This part cools a servo drive's power module and is also the drive's backbone. Datum: the drive's front lower left corner; x right, y back, z up. Electronics lie left of x = 58.5.

- Module: 85 W, 48 x 56.7 mm at (y, z) = (73.1, 84), two M4 screws 53 mm apart along y. Keep its seat under 90 °C in 40 °C air.
- M3 spacers at (30.2, 9), (30.2, 66), (30.2, 153), (38, 66), (77, 32), (77, 153), (147.2, 44), (147.2, 120).
- Fan, 60 mm square, blowing up: centre x = 50, y = 84.8, top at z = 19.7. It sends 10 m³/h up between the fins. Its guard lies against x = 82.5, with M3 screws at (61.4, 48) and (108.2, 48).
- Plastic case: 2.9 mm screws driven from the right at (41.9, 10.6) and (88.7, 153.4).
- Cabinet wall at y = 162: M5 screws at x = -6.5, z = 6.5 and 157.5, driven from the front past the case's side at x = 0. The drive weighs 1.8 kg.
- Height 164 mm; 10,000 a year.

Fins, base and hanging plate all run straight up, so one extruded section in 6063-T6 gives them together; the rest is sawing, milling and tapping.

Seventeen upright fins stand on a 6.5 mm base. All M3 positions lie whole steps of 7.8 mm apart along y. With the fins at that pitch, each thread comes out between two of them.

Without the fan's notch, the fins offer 17 × 2 × 32.5 × 164 mm = 0.181 m². In still air, at some 6 W/m²K, 85 W would heat them by 78 K, so the fan's air is needed. Even with 10 m³/h of it, fins of 17.5 mm, out to x = 82.5, are too short. The eight blown ones and the base between them, 0.045 m² at some 25 W/m²K, shed 0.94 W/K, allowing for the warming of the air, which takes up 3.1 W/K. The other nine add 0.31 W/K at most. That makes 1.25 W/K, or 68 K over the air: the seat would reach 108 °C, 18 K too hot.

The fins are therefore 32.5 mm long, out to x = 97.5, and need 20 m³/h between them, which runs about as fast as 10 m³/h between the short ones. At the same 25 W/m²K, the eight blown fins and the base between them, 0.078 m², shed 1.67 W/K, as the air takes up 6.2 W/K. The other nine add 0.58 W/K at most. Less a little for the fins' cooler tips, I estimate 2.2 W/K, or 39 K over the air: a seat at 79 °C, still to be tested.

The neighbours must follow, for a guard at x = 82.5 would run into these fins. I ask the designer of the fan and its guard to move both 15 mm to the right: the guard to x = 97.5, and the fan's centre to x = 65, where half of it lies under the fins. M3 x 40 screws then hold the guard, with 5 mm of thread in the base. The fan must be a stronger one of the same size, for 20 m³/h between the fins and no less air than before for the electronics. I ask the case's designer to move the left edge of the fan's opening by the same 15 mm.

A notch 62.4 mm wide and 26 mm high takes the fan and leaves 6 mm above it for the air to spread. The 4 mm back plate runs on to x = -13, with a hole above and an open slot below for the M5 screws. The long fins add some 0.25 kg to the drive's 1.8 kg, which these screws carry easily. Fins are cut away locally for the case screws' heads.

CAD program (FreeCAD, mm):

```python
"""Heat sink."""

import math
import FreeCAD as App
import Part
from FreeCAD import Vector

DRIVE_H, DRIVE_W, DRIVE_DEPTH = 164, 97.5, 162  # the width leaves 32.5 for the fins, which the module's 85 W need, with 20 m3/h of air
PANEL_DEPTH = 15.5
SINK_FACE, SINK_BASE, SINK_FRONT_T, SINK_BACK_T = 58.5, 6.5, 3.2, 4
FIN_FIRST, FIN_PITCH, FINS, FIN_ROOT_T, FIN_TIP_T, FIN_RIDGES, FIN_RIDGE = 26.3, 7.8, 17, 2.2, 1.7, 4, 0.2
CASE_SCREW_FROM_EDGE, CASE_SCREW_NOTCH = 10.6, 7.5
CASE_SCREWS = [(FIN_FIRST + 2 * FIN_PITCH, CASE_SCREW_FROM_EDGE), (FIN_FIRST + 8 * FIN_PITCH, DRIVE_H - CASE_SCREW_FROM_EDGE)]
HANGER_W, HANGER_D, HANGER_FROM_EDGE = 13, 5.5, 6.5  # the back plate stands out beside the case, for two M5 screws that are driven from the front
HANGER_X = -HANGER_W / 2
FIN_GAP = [FIN_FIRST + (k - 0.5) * FIN_PITCH for k in range(FINS)]  # tapped holes come out between two fins
CONTROL_POSTS = [(FIN_GAP[1], 66), (FIN_GAP[1], 9), (FIN_GAP[7], 32), (FIN_GAP[1], 153), (FIN_GAP[7], 153)]
REAR_POSTS, EARTH_POST = [(FIN_GAP[16], 44), (FIN_GAP[16], DRIVE_H - 44)], (FIN_GAP[2], 66)  # the last is only there to earth the heat sink
POWER_POSTS = [*CONTROL_POSTS, *REAR_POSTS, EARTH_POST]
MODULE_PLACE = ((FIN_GAP[3] + FIN_GAP[10]) / 2, 84)
MODULE_SCREW_PITCH = 53
MODULE_SCREWS = [(MODULE_PLACE[0] + s * MODULE_SCREW_PITCH / 2, MODULE_PLACE[1]) for s in (-1, 1)]
FAN = 60
FAN_Y = FIN_GAP[8]
FAN_PLAY = 1.2
FAN_NOTCH_H = 26
FAN_NOTCH_R = 4
FAN_NOTCH_W = FAN + 2 * FAN_PLAY
GUARD_SCREWS = [(FIN_GAP[k], 48) for k in (5, 11)]


def corner_arcs(points):
    """Each corner (x, y) or (x, y, radius) of a closed outline as the points (start,) or (start, middle, end)."""
    corners = []
    for before, here, after in zip([points[-1], *points], points, [*points[1:], points[0]]):
        p = Vector(here[0], here[1], 0)
        if len(here) < 3 or not here[2]:
            corners.append((p,))
            continue
        a = (Vector(before[0], before[1], 0) - p).normalize()
        b = (Vector(after[0], after[1], 0) - p).normalize()
        half = a.getAngle(b) / 2
        reach = here[2] / math.tan(half)
        corners.append((p + a * reach, p + (a + b).normalize() * (here[2] / math.sin(half) - here[2]), p + b * reach))
    return corners


def outline(points):
    """A face of one closed outline, whose corners may carry a radius."""
    corners = corner_arcs(points)
    edges = []
    for a, b in zip(corners, [*corners[1:], corners[0]]):
        if len(a) == 3:
            edges.append(Part.Arc(*a).toShape())
        edges.append(Part.LineSegment(a[-1], b[0]).toShape())
    return Part.Face(Part.Wire(edges))


def sink_outline():
    """The extruded section: base, serrated fins, and the back plate by which the drive hangs."""
    root, back = SINK_FACE + SINK_BASE, DRIVE_DEPTH - SINK_BACK_T
    points = [(SINK_FACE, PANEL_DEPTH), (DRIVE_W, PANEL_DEPTH, 0.6), (DRIVE_W, PANEL_DEPTH + SINK_FRONT_T, 0.6), (root, PANEL_DEPTH + SINK_FRONT_T, 0.8)]
    for k in range(FINS):
        flank = [(root, FIN_ROOT_T / 2, 0.5)]
        for j in range(FIN_RIDGES):
            x = DRIVE_W - 2.2 * (FIN_RIDGES - j) - 0.4
            half = FIN_TIP_T / 2 + (FIN_ROOT_T - FIN_TIP_T) / 2 * (DRIVE_W - x) / (DRIVE_W - root)
            flank += [(x - 0.5, half), (x, half + FIN_RIDGE), (x + 0.5, half)]
        flank.append((DRIVE_W, FIN_TIP_T / 2, 0.7))
        y = FIN_FIRST + k * FIN_PITCH
        points += [(p[0], y - p[1], *p[2:]) for p in flank] + [(p[0], y + p[1], *p[2:]) for p in flank[::-1]]
    points += [(root, back, 0.8), (DRIVE_W, back, 0.6), (DRIVE_W, DRIVE_DEPTH, 0.6), (-HANGER_W, DRIVE_DEPTH, 0.6), (-HANGER_W, back, 0.6), (SINK_FACE, back)]
    return points


def bore(place, radius, x, length):
    """A cylinder along +x that starts at x, at place (y, z)."""
    return Part.makeCylinder(radius, length, Vector(x, *place), Vector(1, 0, 0))


SINK_TAPS = [(p, 3) for p in POWER_POSTS + GUARD_SCREWS] + [(p, 4) for p in MODULE_SCREWS]

sink = outline(sink_outline()).extrude(Vector(0, 0, DRIVE_H))

holes = [bore(place, thread / 2, SINK_FACE, SINK_BASE + 1) for place, thread in SINK_TAPS]
holes += [bore(place, 1.7, SINK_FACE, SINK_BASE + 1) for place in CASE_SCREWS]
sink = sink.cut(holes)

# one fin is cut away for each screw of the case
sink = sink.cut([bore(place, CASE_SCREW_NOTCH / 2, SINK_FACE + SINK_BASE, DRIVE_W) for place in CASE_SCREWS])

# the fan lies under eight of the fins
fan_notch = Part.makeBox(DRIVE_W, FAN_NOTCH_W, 2 * FAN_NOTCH_H, Vector(SINK_FACE, FAN_Y - FAN_NOTCH_W / 2, -FAN_NOTCH_H))
fan_notch = fan_notch.makeFillet(FAN_NOTCH_R, [e for e in fan_notch.Edges if abs(e.Length - DRIVE_W) < 1e-6])
sink = sink.cut(fan_notch)

hanger_hole = Part.makeCylinder(HANGER_D / 2, SINK_BACK_T, Vector(HANGER_X, DRIVE_DEPTH, DRIVE_H - HANGER_FROM_EDGE), Vector(0, -1, 0))
left, right = HANGER_X - HANGER_D / 2, HANGER_X + HANGER_D / 2
a, b = Vector(left, DRIVE_DEPTH, HANGER_FROM_EDGE), Vector(right, DRIVE_DEPTH, HANGER_FROM_EDGE)
c, d = Vector(right, DRIVE_DEPTH, -1), Vector(left, DRIVE_DEPTH, -1)
hanger_slot = Part.Face(Part.Wire([
    Part.Arc(a, Vector(HANGER_X, DRIVE_DEPTH, HANGER_FROM_EDGE + HANGER_D / 2), b).toShape(),
    Part.LineSegment(b, c).toShape(),
    Part.LineSegment(c, d).toShape(),
    Part.LineSegment(d, a).toShape(),
])).extrude(Vector(0, -SINK_BACK_T, 0))
sink = sink.cut([hanger_hole, hanger_slot])

result = sink.removeSplitter()
Part.show(result)
```
